A protective cage on top of an aircraft's hub stands on four pairs of upright ribs. Each pair needs a foot between its ribs that joins them to the hub plate.

Radii are from the hub's centre and heights from the plate's upper face. The ribs' inner faces are 8 mm apart. At the plate they cover radii 83 to 111. An M3 bolt passes crosswise through both ribs at radius 97, height 5. Another M3 bolt, with a 5.5 mm head, goes straight down into the hub at radius 106. The next crosswise bolt is at radius 98, height 32.

People will lift the whole aircraft, 50 N, by the cage; assume that one foot carries it all. We need 400 a year.

Two bolts cross at right angles in a space 8 mm wide, so a solid block is the natural shape. I mill it from 6061-T6 bar and drill the cross hole in a jig.

The block fills the 8 mm gap, so the crosswise bolt clamps the ribs flat against it. It is 19 mm long, from radius 92 to 111, and 10 mm high. With 3.2 mm holes this leaves 3.4 mm of metal beyond each hole at the ends, and the same above and below the cross hole. Between the two holes there are 5.8 mm, so they never meet.

The downward bolt's head sits on the top face, between the ribs, with 1.25 mm free on each side. The load is small: 50 N on a 3 mm bolt across 8 mm gives about 2 MPa of bearing pressure. The size follows from room for the holes, not from strength.

CAD program (build123d, mm):

```python
"""Rib foot, lying on its side: x is the radius from the hub's centre, y the height above the hub plate."""

from build123d import *

HOLE = 3.2
RIB_GAP = 8
RIB_FOOT_BOLT = (97, 5)
CAGE_BOLT_R = 106
RIB_FOOT_FROM, RIB_FOOT_LENGTH, RIB_FOOT_HEIGHT = 92, 19, 10  # block between each pair of ribs

with BuildPart() as foot:
    with Locations((RIB_FOOT_FROM, 0, 0)):
        Box(RIB_FOOT_LENGTH, RIB_FOOT_HEIGHT, RIB_GAP, align=(Align.MIN, Align.MIN, Align.CENTER))
    with Locations(RIB_FOOT_BOLT, Plane((CAGE_BOLT_R, 0, 0), z_dir=(0, 1, 0))):
        Hole(HOLE / 2)

result = foot.part
```
